You are designing the last rotating member of a small planetary gearbox in a prosthetic hand. It collects the torque of three planets and passes it to a pinion.

Distances run from its planet-side face towards the output:
- Planets: on three 2 mm dowel pins, at a radius of 4.95 mm, 120° apart. They run 0.1 mm in front of the face.
- Lid: from 1.7 mm, with a 4 × 8 × 3 ball bearing from 1.7 to 4.7. Its inner ring ends at 5 mm diameter.
- Pinion: 5.7 to 9.5 mm, bore 3.000 H5, pitch diameter 6 mm, 20° teeth. Its wheel meshes with it from 6.7 to 9.2 mm. Nothing but the fit may hold it.
- Bronze bush: 9.7 to 12.2 mm, bore 2.00 mm, which closes slightly when fitted.

A spring with a 17.7 mm bore surrounds the planet end. Peak torque is 430 N mm, at up to 190 rpm, in grease. 1,000 a year.

Disc and shaft are one piece of 42CrMo4, so no joint has to pass the torque between them. It is turned, its pin holes are reamed in a jig, and its seats are ground.

The disc is 14.5 mm across, clear of the spring, and 1.5 mm thick. A 5 mm shoulder, 0.2 mm high, touches only the bearing's inner ring and keeps the disc off the lid. The pin holes are 1.98 mm, a press fit for the dowels.

The shaft steps down towards the output, so each part slides over the smaller seats: 4.005 mm for the bearing, 3.016 mm for the pinion, 1.93 mm for the bush. The pinion's seat is 0.016 mm over its bore, because that press alone carries the torque.

At 430 N mm the teeth push with 153 N, and the bush takes 94 N of it. At the journal's shoulder, 1.45 mm from the bush's middle, that bends the 1.93 mm section with about 190 MPa.

CAD program (OpenSCAD, mm):

```openscad
// Output carrier. Its planet-side face lies at Z = -12.3, and the output end points to -Z.

$fn = 96;
eps = 0.01;

BUSH_PLAY = 0.07;
PINION_TIGHT = 0.016;

THUMB_PLATE_X = -24.5;
STAGE_M = 0.3;
PLANET_Z = 24;
SECOND_SUN_Z = 9;
PIN_HOLE = 1.98;
PLANET_ANGLES = [60, 180, 300];
OUTPUT_JOURNAL_D = 2;
LID_FACE = -14;
OUTPUT_D = 14.5;
OUTPUT_FACE = -12.3;
OUTPUT_T = 1.5;
OUTPUT_SEAT_D = 3;
BEARING_BORE = 4;
BEARING_FIT = 0.005;
BEARING_INNER = 5;
PINION_X = -21.8;
PINION_T = 3.8;

function toward(from, to, distance) = from + (to - from) * distance / norm(to - from);

// The half section of a turned piece as [radius, z], up the outside and down the axis, with its chamfers.
// Each node of the outside is [diameter, z, chamfer].
function lathe_points(outside) =
    let (
        nodes = concat(outside, [[0, outside[len(outside) - 1][1], 0], [0, outside[0][1], 0]]),
        corners = [for (n = nodes) [n[0] / 2, n[1]]],
        count = len(nodes)
    )
    [for (k = [0 : count - 1])
        each nodes[k][2] > 0
            ? [toward(corners[k], corners[(k + count - 1) % count], nodes[k][2]),
               toward(corners[k], corners[(k + 1) % count], nodes[k][2])]
            : [corners[k]]];

module turned(outside) {
    rotate_extrude()
        polygon(lathe_points(outside));
}

module bores(d, radius, angles, low, high) {
    for (a = angles)
        rotate([0, 0, a])
            translate([radius, 0, low])
                cylinder(d = d, h = high - low);
}

OUTPUT_PINS_R = STAGE_M * (SECOND_SUN_Z + PLANET_Z) / 2;
OUTPUT_JOURNAL = OUTPUT_JOURNAL_D - BUSH_PLAY;
PINION_SEAT = OUTPUT_SEAT_D + PINION_TIGHT;
BEARING_SEAT = BEARING_BORE + BEARING_FIT;
OUTPUT_CARRIER = [
    [OUTPUT_JOURNAL, THUMB_PLATE_X, 0.2],
    [OUTPUT_JOURNAL, PINION_X, 0],
    [PINION_SEAT, PINION_X, 0.2],
    [PINION_SEAT, PINION_X + PINION_T, 0],
    [BEARING_SEAT, PINION_X + PINION_T, 0.15],
    [BEARING_SEAT, LID_FACE, 0],
    [BEARING_INNER, LID_FACE, 0],
    [BEARING_INNER, OUTPUT_FACE - OUTPUT_T, 0],
    [OUTPUT_D, OUTPUT_FACE - OUTPUT_T, 0.2],
    [OUTPUT_D, OUTPUT_FACE, 0.2]
];

module carrier() {
    difference() {
        turned(OUTPUT_CARRIER);
        bores(PIN_HOLE, OUTPUT_PINS_R, PLANET_ANGLES, LID_FACE, OUTPUT_FACE + eps);
    }
}

carrier();
```
